We need the upper shell of a small folding quadcopter, 200,000 a year. Datum: centre plane x = 0, y rearward, z up from the ground, in mm.

It meets the frame at z = 37.5 ahead of y = -13.5 and at z = 29.5 behind. Its open nose frames a visor, which lies 0.25 mm behind a ball of radius 46 about (0, -24.8, 37.5) and 0.1 mm inside the shell's wall. The frame offers fixing points at (±20.7, -44.8, 37.5) and (±9, 28, 35.3), reached from below.

It carries the front arms' upper trunnions: 4.6 diameter, at (±19.5, -30.5), z 39.8 to 41.8. They turn 118°, and a hard landing pushes each with about 93 N, inboard and 34° toward the rear. Two 0.7 mm leads rise through each and run inboard. The arms' roots lie beneath, up to z = 39.8, and swing through the flanks from 31.5° ahead of straight outboard to the rear.

A 7.2 mm power button works at (0, -11.8); its spring arm is anchored at (0, 1.5), z = 42.6. A status lens seats at z = 42 around y = 10.5. A 5 x 5 foam pad over the pressure sensor at (8, -1) needs backing at z = 36.1.

This is a large, thin, visible cover with many small seats inside, so I mould it in ABS with a 1.2 mm wall. Everything inside points down and can be formed by one core.

The landing load decides the inside. Each trunnion turns in a 4.75 mm bore with a wall of about 1.2 mm. The two seats push towards each other with about 77 N, so two 0.7 mm ribs run right across and join them. Each seat is also pushed rearward with about 52 N, which the roof and a rib to the front screw boss take. The cross ribs stand 2.4 mm apart, and the leads leave through a slit in the seat and lie between them.

Ribs as thick as the 1.2 mm roof they stand on would show on top as sink lines, so all are 0.7 mm thick at the roof and, with their draft, 0.62 mm at the free edge. The push comes about 2.7 mm below the middle of the roof and the two cross ribs taken together, so it bends them as well. With a 15 mm strip of roof, 77 N on 22.6 mm² and 209 N mm on 7.5 mm³ make about 31 MPa at the ribs' free edges, and ABS yields near 40. One cross rib alone would not hold. The seats and screw bosses need their 1.2 mm walls, and pilots 5 mm deep, though enough for the screws, would end 0.6 to 1.3 mm short of the roof and leave the bosses' feet solid. So in all six the core's pins run on, 0.4 mm into the roof, and only a faint mark may be left over the walls; a groove round the feet would weaken the roof where it takes the landing. The foam's ring starts 0.55 mm thick, as one of 1 mm would grow to about 1.15 mm at the roof; it reaches 0.7 mm there. The status lens's seats are 0.7 mm thick too.

Four 3.6 mm bosses with 1.1 mm pilots take thread-forming screws from below, so no screw shows on top. The button's opening leaves 0.7 mm around its disc. Its anchor post is a ring with a bar across it, both 0.7 mm thick, as a solid post would make the roof about 1.8 mm thick there and sink. The bar ends in a flat pin, 1.4 mm across its corners, that locates the spring arm. The foam is backed by a ring, open in the middle. The status lens shows through a spine and three pairs of ribs, cut as 1.15 mm slots.

The part in build123d (millimetres):

```python
"""Top shell."""

import math
from functools import cache
from build123d import *

WALL = 1.2
DRAFT = 1
PLAY = 0.2
RIB = 0.62  # at the free edge; the draft makes it 0.7 at the roof
CUT, KEEP = Mode.SUBTRACT, Mode.INTERSECT
PILOT = 1.1
PIN_RUN = 0.4  # so far the core's pins run on into the roof
BOSS = 3.6
TOWER = 5.2
FRONT_PIVOT, REAR_PIVOT = (19.5, -30.5), (21.5, 30.5)
FRONT_TOP = 41.7
SPREAD, FOLD = 31.5, 118
HEAD_SEAM = 37.5
DECK_TOP = 29.5
NOSE_Y, NOSE_RADIUS, RIM_ROUND, RIM_SECTIONS = -70.8, 46, 0.5, 30
WAIST_X, WAIST_Y, HUMP_END = 17.4, -12.5, 34
HEAD_PLAN = [(31, -80), (31, -25.5), (WAIST_X, WAIST_Y)]
HUMP_PLAN = [(WAIST_X, 8), (15.9, HUMP_END, 3.5)]
CANOPY = [(-73, 19.4, 41.4, 7.6, 10, 0.6, 14, 1.9), (-66, 22, 42.4, 9.4, 11.1, 0.6, 16, 1.3),
          (-58, 24.2, 43.4, 10.2, 11.5, 0.9, 19, 0.7), (-47, 26, 44.3, 10.5, 11.7, 1, 22, 0.3),
          (-34, 26.6, 44.9, 10.5, 11.7, 0.9, 23, 0.1), (-20, 26.4, 45, 10.5, 11.6, 0.8, 23, 0),
          (-6, 26.2, 44.7, 10.5, 11.6, 0.8, 23, -0.1), (8, 26, 44, 10.5, 11.6, 0.8, 23, -0.1),
          (21, 26, 43, 10.4, 11.5, 0.9, 23, -0.1), (29, 26, 42.2, 10.3, 11.5, 1, 23, -0.1), (36, 26, 40.8, 10.2, 11.5, 1.1, 23, -0.1)]
NOTCH_YS, NOTCH_LONG, NOTCH_X, NOTCH_FLOOR = (0, 8.7, 17.4), 4.6, 13.2, (42, 41.6, 41)
BUTTON_Y, BUTTON_D, BUTTON_NECK, BUTTON_ROOT, BUTTON_GAP = -11.8, 7.2, 3.2, -6, 0.7
BUTTON_SEAT = 42.6
BUTTON_ANCHOR = 1.5
STATUS_SEAT = 42
STATUS_Y, STATUS_PITCH, STATUS_SLOT = 10.5, 3.1, 1.15
HUMP_SCREW, HUMP_TOWER_TOP, OPEN_STOP = (9, 28), 35.3, (8.5, -8.94)  # the stop is on the front arm's flank, from its pivot
ROOT_TOP = -1.9
SHOULDER, SCALLOP = (2, -8.4), (9.7, 0.4)  # from the pivot
TRUNNION = 4.6
PIVOT_PLAY = 0.15
LEAD_SLIT = 2.2
BOARD_Z = 32
BOARD_THICK = 1
BAROMETER_AT = (8, -1)
FOAM = (5, 5, 3)
FOAM_GAP = 0.1
BOARD_TOP = BOARD_Z + BOARD_THICK
FOAM_SEAT = BOARD_TOP + FOAM_GAP + FOAM[2]


def polar(radius, degrees, origin=(0, 0)):
    return origin[0] + radius * math.cos(math.radians(degrees)), origin[1] + radius * math.sin(math.radians(degrees))


def turned(point, degrees, origin=(0, 0)):
    return polar(point[1], degrees + 90, polar(point[0], degrees, origin))


def both(points):
    """The left half of an outline, completed by its mirror image."""
    return [*points, *((-p[0], *p[1:]) for p in reversed(points))]


def outline(points):
    """A polygon; a third number rounds that corner."""
    face = Face(Wire.make_polygon([p[:2] for p in points]))
    for p in points:
        if len(p) > 2:
            face = face.fillet_2d(p[2], [face.vertices().sort_by_distance((*p[:2], 0))[0]])
    return face if face.normal_at().Z > 0 else -face


def rectangle(x0, x1, y0, y1, radius=0):
    return outline([(x, y, radius) if radius else (x, y) for x, y in ((x0, y0), (x1, y0), (x1, y1), (x0, y1))])


def disc(d, at=(0, 0)):
    return Face(Wire.make_circle(d / 2)).moved(Location((*at, 0)))


def slot(start, end, wide):
    with BuildSketch() as sketch:
        with Locations(((start[0] + end[0]) / 2, (start[1] + end[1]) / 2)):
            SlotCenterToCenter(math.dist(start, end), wide, rotation=math.degrees(math.atan2(end[1] - start[1], end[0] - start[0])))
    return sketch.face()


def inset(face, by):
    if not by:
        return face
    face = Face(face.outer_wire().offset_2d(-by, kind=Kind.INTERSECTION))
    return face if face.normal_at().Z > 0 else -face


def prism(face, z0, z1, draft=0):
    """The outline at z0, drawn to z1; it narrows on the way by the draft."""
    solid = Solid.extrude(face.moved(Location((0, 0, z0))), (0, 0, z1 - z0))
    if draft:
        sides = [f for f in solid.faces() if abs(f.normal_at().Z) < 0.5]
        solid = solid.draft(sides, Plane((0, 0, z0), z_dir=(0, 0, z1 - z0)), draft)
    return solid


def pad(face, z0, z1, draft=0, mode=Mode.ADD):
    add(prism(face, z0, z1, draft), mode=mode)


def block(x0, x1, y0, y1, z0, z1, draft=0):
    return prism(rectangle(x0, x1, y0, y1), z0, z1, draft)


def peg(at, d, z0, z1, draft=None):
    """A round post or hole; one that is deeper than 3 has draft."""
    return prism(disc(d, at), z0, z1, 0.7 * (abs(z1 - z0) > 3) if draft is None else draft)


def along_x(profile, x0, x1, draft=0):
    """A (y, z) outline drawn across the craft."""
    return Plane.YZ * prism(profile, x0, x1, draft)


def sides(*solids):
    return [s for solid in solids for s in (solid, solid.mirror(Plane.YZ))]


def turned_solid(profile):
    """An (r, z) outline revolved about z."""
    return Solid.revolve(Plane.XZ * outline(profile), 360, Axis.Z)


def even(rows, count):
    """Rows at even steps of their first number, on curves that pass through the given ones without overshooting."""
    rates = [[(v - u) / (b[0] - a[0]) for u, v in zip(a, b)] for a, b in zip(rows, rows[1:])]
    slopes = [rates[0], *([2 * p * q / (p + q) if p * q > 0 else 0 for p, q in zip(a, b)] for a, b in zip(rates, rates[1:])), rates[-1]]
    out = []
    for i in range(count):
        s = rows[0][0] + (rows[-1][0] - rows[0][0]) * i / (count - 1)
        k = max(j for j in range(len(rates)) if rows[j][0] <= s)
        h = rows[k + 1][0] - rows[k][0]
        t = (s - rows[k][0]) / h
        out.append([(1 + 2 * t) * (1 - t) ** 2 * a + t * (1 - t) ** 2 * h * p + t * t * (3 - 2 * t) * b + t * t * (t - 1) * h * q
                    for a, b, p, q in zip(rows[k], rows[k + 1], slopes[k], slopes[k + 1])])
    return out


def cross_section(y, middle, curves, closing):
    """A symmetric section at y: one curve across the middle, Bezier curves outward from it, and a flared closure."""
    def edge(points, side=1):
        points = [(side * x, y, z) for x, z in points]
        return Edge.make_line(*points) if len(points) == 2 else Edge.make_bezier(*points)
    curves = [*curves, [curves[-1][-1], closing]]
    return Wire([edge(middle), *(edge(c) for c in curves), edge([closing, (-closing[0], closing[1])]), *(edge(c[::-1], -1) for c in curves[::-1])])


@cache
def canopy(wall=0):
    sections = []
    for y, half, crown, x0, x1, rise, shoulder, over in even(CANOPY, 16):
        half, crown, x0, x1 = half - wall * 1.05, crown - wall, x0 + wall / 5, x1 + wall / 5
        foot, ridge = crown - 0.2, crown - 0.2 + rise
        sections.append(cross_section(y, [(-x0, foot), (0, crown + 0.2), (x0, foot)],
                                      [[(x0, foot), (x1, ridge)], [(x1, ridge), (shoulder - wall / 3, ridge + over), (half - 0.3, ridge + over), (half, HEAD_SEAM - 0.5)]], (half + 2, 24)))
    return Solid.make_loft(sections)


def nose_ball(less=0):
    return Solid.make_sphere(NOSE_RADIUS - less, Plane((0, NOSE_Y + NOSE_RADIUS, HEAD_SEAM), x_dir=(0, 1, 0), z_dir=(0, 0, 1)))


@cache
def before_nose():
    return block(-30, 30, -90, -61, 20, 55).cut(nose_ball())


def nose_round(skin, way):
    """What the blend takes off the rim round the visor, above the seam (way +1, this shell) or below it (-1, the frame)."""
    face = skin.cut(before_nose()).faces().filter_by(GeomType.SPHERE)[0]
    rim = Wire([edge for edge in face.edges() if way * (edge.center().Z - HEAD_SEAM) > 0.9])
    sections = []
    for k in range(RIM_SECTIONS + 1):
        at = rim @ (k / RIM_SECTIONS)
        ahead = face.normal_at(at)
        out = ahead.cross(rim % (k / RIM_SECTIONS)) * math.copysign(1, way * ahead.cross(rim % 0.5).Z)
        start, middle, end, corner = (at + (ahead * u + out * v) * RIM_ROUND for u, v in ((0.3, -2), (-0.5, -0.2), (-2.6, 1.7), (1, 2)))
        sections.append(Wire([Edge.make_three_point_arc(start, middle, end), Edge.make_line(end, corner), Edge.make_line(corner, start)]))
    return Solid.make_loft(sections)


def under_seam():
    """All that lies below the top shell's stepped edge."""
    return along_x(outline([(-120, -20), (-120, HEAD_SEAM), (WAIST_Y - 1, HEAD_SEAM), (WAIST_Y + 0.1, DECK_TOP), (90, DECK_TOP), (90, -20)]), -70, 70)


def top_plan(wall=0):
    return prism(inset(outline(both(HEAD_PLAN + HUMP_PLAN)), wall), DECK_TOP - 1, 50, 2)


def shoulder_notches(wall=0):
    return sides(*(prism(rectangle(NOTCH_X - wall, 25, y - NOTCH_LONG / 2 - wall, y + NOTCH_LONG / 2 + wall), floor - wall, 50, -2)
                   for y, floor in zip(NOTCH_YS, NOTCH_FLOOR)))


def notch_nicks():
    """A small nick runs down the flank from each notch."""
    (x0, y0), (x1, y1, _) = HUMP_PLAN
    nicks = []
    for y, floor in zip(NOTCH_YS, NOTCH_FLOOR):
        x = x0 + (x1 - x0) * max(y - y0, 0) / (y1 - y0) - (floor - DECK_TOP + 1) * math.tan(math.radians(2))
        nicks.append(turned_solid([(0, floor - 1.3), (0.45, floor - 1.3), (0.9, floor + 0.1), (0, floor + 0.1)]).moved(Location((x + 0.25, y, 0))))
    return sides(*nicks)


@cache
def top_skin(wall=0):
    with BuildPart() as skin:
        add(canopy(wall))
        add(top_plan(wall), mode=KEEP)
        add(shoulder_notches(wall), mode=CUT)
    return skin.part


def at_pivot(point, rear, folded=False):
    """A place on the left arm's root, seen on the fuselage."""
    hand = -1 if rear else 1
    return turned((point[0], hand * point[1]), hand * (FOLD * folded - SPREAD), REAR_PIVOT if rear else FRONT_PIVOT)


def top_screws():
    """Places, and the heights at which the shells meet there. The front towers stop the open arms."""
    return both([(*at_pivot((OPEN_STOP[0], OPEN_STOP[1] - TOWER / 2), False), HEAD_SEAM), (*HUMP_SCREW, HUMP_TOWER_TOP)])


def arm_window(rear, z0, z1):
    """The opening through which a root swings."""
    corners = [at_pivot(p, rear) for p in ((0, 0), (SHOULDER[0] - 0.4, -4), (SHOULDER[0] - 0.4, SHOULDER[1] - 0.4), (22, SHOULDER[1] - 1.7), (22, 22))]
    if rear:
        corners += [at_pivot(p, rear, True) for p in ((22, -8), (22, SCALLOP[1] + 1), (6, SCALLOP[1] + 1))]
    else:
        corners += [(32, WAIST_Y + 0.3), (WAIST_X - 2.4, WAIST_Y + 0.3)]
    return sides(prism(outline(corners), z0, z1, -DRAFT))


def wire_boss(pivot, z0, z1, angle=180, wall=1.3):
    """The seat of an arm's hollow trunnion, slit toward that angle for the motor's leads."""
    with BuildPart() as boss:
        pad(disc(TRUNNION + 2 * wall), z0, z1, -0.6)
        pad(disc(TRUNNION + PIVOT_PLAY), z0, z1, 0.5, CUT)
        add(block(0, 6, -LEAD_SLIT / 2, LEAD_SLIT / 2, z0, z1, 0.6), mode=CUT)
    return boss.solid().moved(Location((*pivot, 0), (0, 0, angle)))


def status_slots(grow=0):
    """A spine with three pairs of ribs."""
    wide = STATUS_SLOT + grow
    with BuildSketch() as sketch:
        add(slot((0, STATUS_Y - 4.6), (0, STATUS_Y + 4), wide))
        for k in (-1, 0, 1):
            for side in (1, -1):
                add(slot((0, STATUS_Y + k * STATUS_PITCH - 0.6), (side * 2, STATUS_Y + k * STATUS_PITCH + 1.2), wide))
    return sketch.face()


def button_plan(gap=0):
    with BuildSketch() as sketch:
        add([disc(BUTTON_D + 2 * gap, (0, BUTTON_Y)), rectangle(-BUTTON_NECK / 2 - gap, BUTTON_NECK / 2 + gap, BUTTON_Y, BUTTON_ROOT + gap / 4)])
    return sketch.face()


@cache
def make_top_shell():
    with BuildPart() as inside:
        x, y = FRONT_PIVOT
        add(sides(wire_boss(FRONT_PIVOT, FRONT_TOP + ROOT_TOP + PLAY, 47)))
        for side in (1, -1):  # two ribs tie the trunnions' seats together against a landing, and guide the leads
            add(block(2.4 - x, x - 2.4, y + side * (LEAD_SLIT / 2 + 0.1), y + side * (LEAD_SLIT / 2 + 0.1 + RIB), FRONT_TOP + ROOT_TOP + PLAY, 47, -0.6))
        add(sides(prism(slot((x, y - TRUNNION / 2 - 1), top_screws()[0][:2], RIB), FRONT_TOP + ROOT_TOP + PLAY, 47, -0.6)))
        for *at, z in top_screws():
            pad(disc(BOSS, at), z, 47, -0.6)
        pad(disc(3.4, (0, BUTTON_ANCHOR)), BUTTON_SEAT, 47, -0.6)  # the button's post: a ring, and a bar that ends in a flat pin
        pad(disc(2, (0, BUTTON_ANCHOR)), BUTTON_SEAT, 47, 0.6, CUT)
        add(block(-1.2, 1.2, BUTTON_ANCHOR - 0.35, BUTTON_ANCHOR + 0.35, BUTTON_SEAT, 47))
        add(block(-0.6, 0.6, BUTTON_ANCHOR - 0.35, BUTTON_ANCHOR + 0.35, BUTTON_SEAT - WALL, BUTTON_SEAT))
        pad(disc(FOAM[0], BAROMETER_AT), FOAM_SEAT, 47, -0.6)  # the foam is stuck to this ring, and lies with its bare face on the barometer
        pad(disc(FOAM[0] - 1.1, BAROMETER_AT), FOAM_SEAT, 47, 0.6, CUT)  # leaves 0.7 at the roof
        for end in (1, -1):  # seats of the status lens
            add(block(-3, 3, STATUS_Y + end * 6, STATUS_Y + end * 6.7, STATUS_SEAT, 47, -0.6))
    with BuildPart() as shell:
        add(top_skin())
        add(top_skin(WALL).cut(*inside.solids()), mode=CUT)
        # The core's pins in the trunnions' seats and the screw bosses run on into the roof, against sink marks
        pins = [*sides(peg(FRONT_PIVOT, TRUNNION, 42, 47, 0)), *(peg(at, PILOT, z, 47, 0) for *at, z in top_screws())]
        add([pin & canopy(WALL - PIN_RUN) for pin in pins], mode=CUT)
        add([under_seam(), before_nose(), *arm_window(False, FRONT_TOP + ROOT_TOP + PLAY, 25)], mode=CUT)
        pad(button_plan(BUTTON_GAP), 42.5, 50, mode=CUT)
        pad(status_slots(), STATUS_SEAT, 50, mode=CUT)
        add([*notch_nicks(), nose_round(top_skin(), 1)], mode=CUT)
    return shell.part


result = make_top_shell()
```
